This is the vessel of a reusable 50 mL laboratory bottle for light-sensitive liquids. 50,000 are needed a year. Heights are from the bench.

- Racks fix the body at 46 ± 0.5 mm across and the rim at 87 ± 1 mm.
- A GL32 cap engages from 74.5 to 84.5 mm. Neck thread: pitch 4 mm, major 31.3 to 32.0 mm, minor 28.6 to 29.3 mm. The shut skirt ends at 73.3 mm, with a 33 mm opening.
- The cap seals with a cone, 40° from the axis, on the mouth's inner edge, on a circle 20.2 mm across.
- A springy pouring ring snaps over the mouth's outside. It needs a 25 mm lip with a 0.8 mm rounded top edge, narrowing below at 13°, and 2.5 mm of height.
- Marks at 20, 30 and 40 mL.
- Boiling water may be poured in at 20 °C; steam at 121 °C.
- Light from 290 to 450 nm must be kept out.
- Mass: 100 g at most.

Boiling water in a cool vessel settles the material. Borosilicate 3.3 sees at most 64,000 × 3.3×10⁻⁶ × 80 / 0.8 = 21 MPa, about a third of what soda-lime would. It is blown in a mould whose neck ring forms thread, lip and rim, then annealed. An amber stain fired into the outside stops the light and stays away from the sample.

- **Wall:** 3 mm, for about 91 g. 4 mm would add some 17 g and break the limit.
- **Radii:** 4 mm at the heel; 13.5 mm outside and 10.5 mm inside at the shoulder, which keeps the wall at 3 mm there.
- **Base:** hollowed by 1 mm, so it stands on a ring.
- **Mouth:** a 20 mm bore with an R0.5 edge, smooth for the cone.
- **Lip:** 25 mm, narrowing to a 24.5 mm groove that holds the ring.
- **Bead:** 31.4 mm across, ending at 73.2 mm, just below the skirt.
- **Marks:** 8 mm apart, since 10 mL fills that much of a 40 mm room. Each is a hollow 0.1 mm deep for enamel.

The part in build123d (millimetres):

```python
"""Bottle."""

from math import pi, radians, tan
from build123d import *

THREAD_D = 32
THREAD_Z = 73.5  # lower end on the neck, 1 below that of the shut cap
BODY_D = 46
GLASS_H, WALL = 87, 3
HEEL_R = 4
SHOULDER_R, SHOULDER_SLOPE = 13.5, 28
FLARE_D, FLARE_Z, FLARE_H = 30.6, 66, 2.4
NECK_D = 29.3
BEAD_D, BEAD_Z, BEAD_H, BEAD_R = 31.4, 71, 2.2, 0.8
FLOOR_Z, PUNT_D, PUNT_H = 4.6, 36, 1  # floor and hollow base
BORE_D, RIM_R = 20, 0.5  # mouth
LIP_D, LIP_H, LIP_EDGE_R, LIP_ANGLE, GROOVE_R = 25, 2.5, 0.8, 13, 0.5  # round lip that narrows to a groove, for the pouring ring
MARKS_ML = (20, 30, 40)
TICK_R, TICK_DEPTH, TICK_ARC = 1.5, 0.1, 22
SCALE_ANGLE = -81
SEAL_ANGLE = 40
BODY_R, ROOM_R, NECK_R, BORE_R, LIP_R = BODY_D / 2, BODY_D / 2 - WALL, NECK_D / 2, BORE_D / 2, LIP_D / 2
SLOPE, TAPER, UNDERCUT = (tan(radians(angle)) for angle in (SHOULDER_SLOPE, SEAL_ANGLE, LIP_ANGLE))
SHOULDER_Z = FLARE_Z - (BODY_R - FLARE_D / 2) * SLOPE
ROOM_Z = SHOULDER_Z - WALL * tan(radians(45 - SHOULDER_SLOPE / 2))
LEDGE_Z = GLASS_H - LIP_H
LIP_CORNER = LIP_R - LIP_EDGE_R + LIP_EDGE_R * tan(radians(45 + LIP_ANGLE / 2))  # where the lip's flank would meet the rim
MARK_Z = [FLOOR_Z + 1000 * ml / (pi * ROOM_R**2) for ml in MARKS_ML]
GLASS_OUTSIDE = [
    (0, PUNT_H), (PUNT_D / 2 - 4, PUNT_H, 10), (PUNT_D / 2, 0, 5),  # hollow base
    (BODY_R, 0, HEEL_R), (BODY_R, SHOULDER_Z, SHOULDER_R),  # body
    (FLARE_D / 2, FLARE_Z, 0.8), (NECK_R, FLARE_Z + FLARE_H, 6), (NECK_R, BEAD_Z, 0.6),  # neck
    (BEAD_D / 2, BEAD_Z + BEAD_H / 4, BEAD_R), (BEAD_D / 2, BEAD_Z + BEAD_H * 3 / 4, BEAD_R),  # bead
    (BEAD_D / 2 - BEAD_R / 2, BEAD_Z + BEAD_H, 0.3),
    (THREAD_D / 2, THREAD_Z), (THREAD_D / 2, LEDGE_Z, 0.3),  # thread
    (LIP_CORNER - LIP_H * UNDERCUT, LEDGE_Z, GROOVE_R), (LIP_CORNER, GLASS_H, LIP_EDGE_R),  # groove and lip
]
GLASS_INSIDE = [
    (0, FLOOR_Z), (ROOM_R, FLOOR_Z, WALL), (ROOM_R, ROOM_Z, SHOULDER_R - WALL),  # room
    (BORE_R, ROOM_Z + (ROOM_R - BORE_R) * SLOPE, 5), (BORE_R, GLASS_H, RIM_R),  # bore
]


def half_section(corners):
    """A closed outline with its corners rounded, to be revolved."""
    with BuildSketch() as outline:
        Polygon(*[corner[:2] for corner in corners], align=None)
        for r, z, *radius in corners:
            if radius:
                fillet(outline.vertices().sort_by_distance((r, z, 0))[0], radius[0])
    return outline.sketch


tick_centre = BODY_R - TICK_DEPTH + TICK_R
with BuildPart() as bottle:
    with BuildSketch(Plane.XZ):
        add(half_section(GLASS_OUTSIDE + GLASS_INSIDE[::-1]))
    revolve(axis=Axis.Z)
    # Ticks
    with BuildSketch(Plane.XZ.rotated((0, 0, SCALE_ANGLE - TICK_ARC / 2))):
        with Locations(*[(tick_centre, z) for z in MARK_Z]):
            Circle(TICK_R)
    revolve(axis=Axis.Z, revolution_arc=TICK_ARC, mode=Mode.SUBTRACT)
    # Their round ends
    with Locations(*[(0, 0, z) for z in MARK_Z]):
        with PolarLocations(tick_centre, 2, SCALE_ANGLE - TICK_ARC / 2, TICK_ARC, endpoint=True):
            Sphere(TICK_R, mode=Mode.SUBTRACT)

result = bottle.part
```
